Needed: the shock-absorbing support between a combat robot's front wall and the left half of its sloping front plate, three a year. The datum is on the floor at the wall's face, midway across the support: x forward, y left, z up.

- Wall: the plane x = 0, up to z = 41; beyond y = 23 its corner curves back at a radius of 13. An aluminium lid lies on top, flush with the wall, up to z = 43.5. M4 inserts at y = ±10, z = 9 and 31; a locating peg 4 across and 1.5 long at y = 0, z = 9.
- Plate: its back runs from x = 0.7, z = 44.5 down to the floor at 49 degrees.
- Plate screws enter square to that face at z = 32.5 and 17, y = -20, 0 and 20. They are thread-forming and reach 9 deep; five are 3 mm, the lower one at y = 20 is 4 mm.
- Load: up to 850 N rearward, when the robot rams with the plate's outer corner. No metal path may bypass the support.
- It must not drag on the floor.

A rigid bracket would pass the blow straight to the wall, so the support is a solid block of TPU. It is milled, because three a year don't pay for a mould.

The block is 54 mm wide and lies against 44 mm of the plate's slope. Its sole is 3 mm above the floor. A relief 9 high and 8 deep across the back parts it into two feet. The outer 4 mm of the block overhang the wall's rounded corner. Over the feet's remaining 1,200 mm² or so, 850 N is about 0.7 MPa on average.

The wall screws clamp 5 mm of TPU. Their seats are 9.2 mm across, to take washers that spread the clamping force on the soft material. Washer and low button head end 2.1 mm short of the plate, and the lid's edge 1.2 mm, so there is no metal path. The plate's screws go into blind pilots of 2.3 and 3 mm, 10 deep. These lie beside the seats, with at least 3.9 mm of wall.

CAD program (FreeCAD, mm):

```python
"""Left mount. A shock mount: two feet on the front wall, with a relief between them. Origin: on the floor, under the middle of its back."""

import math
import FreeCAD as App
import Part
from FreeCAD import Vector

SIDES = (-1, 1)  # right, left
CLEAR = {2: 2.4, 2.5: 2.9, 3: 3.4, 4: 4.5}  # clearance holes
TUB_L = 137
TUB_TOP = 41
PEG_D, PEG_H, PEG_PLAY = 4, 1.5, 0.3  # a peg on the wall locates the mount
WEDGE_TOP, WEDGE_ANGLE = (140, 46.5), 49
WEDGE_T = 3
WEDGE_ROWS, WEDGE_COLUMNS = (16, 36.5), (34, 54, 74)
WEDGE_PILOT = {3: 2.3, 4: 3}
WEDGE_PILOT_L = 10
WEDGE_SCREWS = [(x, s * y, 4 if (x, y) == (WEDGE_ROWS[1], WEDGE_COLUMNS[2]) else 3) for s in SIDES for x in WEDGE_ROWS for y in WEDGE_COLUMNS]
MOUNT_Y, MOUNT_W, MOUNT_BOTTOM = WEDGE_COLUMNS[1], 54, 3
MOUNT_RELIEF_Z, MOUNT_RELIEF_W, MOUNT_RELIEF_DEPTH = 20, 9, 8
MOUNT_SLOPE_L, MOUNT_SOLE = 44, 23
MOUNT_SCREW_Z, MOUNT_SCREW_PITCH, MOUNT_GRIP, MOUNT_SEAT_D = (9, 31), 20, 5, 9.2
MOUNT_SCREWS = [(k * MOUNT_SCREW_PITCH / 2, z) for k in SIDES for z in MOUNT_SCREW_Z]


def facing(origin, way):
    """A place whose z points that way."""
    return App.Placement(Vector(*origin), App.Rotation(Vector(0, 0, 1), Vector(*way)))


def rounded_outline(corners):
    """A face through corners (x, z) or (x, z, radius)."""
    ends = []
    for before, corner, after in zip(corners[-1:] + corners[:-1], corners, corners[1:] + corners[:1]):
        p = Vector(corner[0], 0, corner[1])
        if len(corner) == 2:
            ends.append([p])
            continue
        a = (Vector(before[0], 0, before[1]) - p).normalize()
        b = (Vector(after[0], 0, after[1]) - p).normalize()
        half, r = a.getAngle(b) / 2, corner[2]
        ends.append([p + a * (r / math.tan(half)), p + (a + b).normalize() * (r / math.sin(half) - r), p + b * (r / math.tan(half))])
    edges = []
    for this, following in zip(ends, ends[1:] + ends[:1]):
        if len(this) == 3:
            edges.append(Part.Arc(*this).toShape())
        edges.append(Part.LineSegment(this[-1], following[0]).toShape())
    return Part.Face(Part.Wire(edges))


def extruded(face):
    """The face, drawn at y = 0, over the full width of the mount."""
    return face.translated(Vector(0, -MOUNT_W / 2, 0)).extrude(Vector(0, MOUNT_W, 0))


def bores(places, d, depth):
    """Flat-bottomed holes that go in against the z of their places."""
    hole = Part.makeCylinder(d / 2, depth, Vector(0, 0, -depth))
    return [hole.transformed(place.toMatrix()) for place in places]


def pilot_holes(places, d, depth):
    """Blind holes that end in a drill's point of 118 degrees."""
    point = Part.makeCone(0, d / 2, 0.3 * d, Vector(0, 0, -depth - 0.3 * d))
    return bores(places, d, depth) + [point.transformed(place.toMatrix()) for place in places]


WEDGE_PLACE = App.Placement(Vector(WEDGE_TOP[0], 0, WEDGE_TOP[1]), App.Rotation(Vector(0, 1, 0), WEDGE_ANGLE))


def mount_outline():
    place = App.Placement(Vector(-TUB_L, 0, 0), App.Rotation()) * WEDGE_PLACE
    top, toe = (place.multVec(Vector(x, 0, -WEDGE_T)) for x in (0, MOUNT_SLOPE_L))
    return rounded_outline([(0, MOUNT_BOTTOM, 3), (MOUNT_SOLE, MOUNT_BOTTOM, 3), (toe.x, toe.z), (top.x, top.z), (0, TUB_TOP)])


def relief_outline():
    r = MOUNT_RELIEF_W / 2
    x = MOUNT_RELIEF_DEPTH - r
    low, high = MOUNT_RELIEF_Z - r, MOUNT_RELIEF_Z + r
    sides = Part.makePolygon([Vector(x, 0, high), Vector(-x, 0, high), Vector(-x, 0, low), Vector(x, 0, low)])
    end = Part.Arc(Vector(x, 0, low), Vector(MOUNT_RELIEF_DEPTH, 0, MOUNT_RELIEF_Z), Vector(x, 0, high)).toShape()
    return Part.Face(Part.Wire(sides.Edges + [end]))


def mount_pilots(side):
    """Place and diameter of the holes for the wedge's screws in the mount on that side."""
    wedge = App.Placement(Vector(-TUB_L, -side * MOUNT_Y, 0), App.Rotation()) * WEDGE_PLACE
    return [(wedge * App.Placement(Vector(x, y, -WEDGE_T), App.Rotation()), WEDGE_PILOT[d]) for x, y, d in WEDGE_SCREWS if y * side > 0]


mount = extruded(mount_outline()).cut(extruded(relief_outline()))

seats = [facing((MOUNT_GRIP, y, z), (-1, 0, 0)) for y, z in MOUNT_SCREWS]
flip = App.Placement(Vector(0, 0, 0), App.Rotation(Vector(1, 0, 0), 180))
holes = bores(seats, MOUNT_SEAT_D, MOUNT_SLOPE_L)
holes += bores([seat * flip for seat in seats], CLEAR[4], MOUNT_GRIP)
holes += pilot_holes([facing((0, 0, MOUNT_SCREW_Z[0]), (-1, 0, 0))], PEG_D + PEG_PLAY, PEG_H)
for place, d in mount_pilots(1):
    holes += pilot_holes([place], d, WEDGE_PILOT_L)
for hole in holes:
    mount = mount.cut(hole)

result = mount.removeSplitter()
Part.show(result)
```
